- One of a pair of links that raise and lower a mower's cutting unit at its front.
- Pivots: 204 mm apart. At each a bronze bush, 19.94 mm outside, sits in the link. Between the bush's collar and the part opposite are 14 mm; the link needs about 1 mm of play on each side.
- A round cross tie, 22 mm, passes through and turns with the link, 32 mm from the chassis pivot on the line between the pivots. The lifting levers sit on this tie.
- A parallel link runs 99 mm above. At the steepest, 36 degrees, their centre lines come within 80 mm.
- Load: if the unit snags on one side, one link gets the full lift, 1.35 kN at the front pivot.
- 600 a year, in wet clippings.

Play of 1 mm a side in a 14 mm gap makes the link 12 mm thick. The lift enters through the tie, so the link bends most at the tie's hole: 1,350 N x 172 mm = 232 N m. A 40 mm wide link has 2,650 mm³ left there, which gives 88 MPa. S355 carries that with room for shocks and for the weld beside it. At this width the link also stays well clear of its parallel neighbour.

The ends are round, 20 mm in radius, so 10 mm of metal surrounds each 20 mm eye. Between the chassis eye and the tie's 22.3 mm hole 11 mm remain.

The blank is laser-cut from plate. Welding the tie would pull finished eyes out of line, so both links are welded up first and their eyes are then drilled and reamed in line.

CAD program (CadQuery, mm):

```python
"""Lower link."""

import cadquery as cq

LINK_L = 204
LINK_T = 12
LINK_W = 40
LINK_EYE = 20
TIE_AHEAD = 32
TIE_D = 22


def make_upper_link():
    return (
        cq.Workplane("XY")
        .center(-LINK_L / 2, 0)
        .slot2D(LINK_L + LINK_W, LINK_W)
        .extrude(LINK_T)
        .faces(">Z")
        .workplane(origin=(0, 0, 0))
        .pushPoints([(0, 0), (-LINK_L, 0)])
        .hole(LINK_EYE)
    )


link = (
    make_upper_link()
    .faces(">Z")
    .workplane(origin=(0, 0, 0))
    .pushPoints([(-TIE_AHEAD, 0)])
    .hole(TIE_D + 2 * 0.15)
)

result = link
```
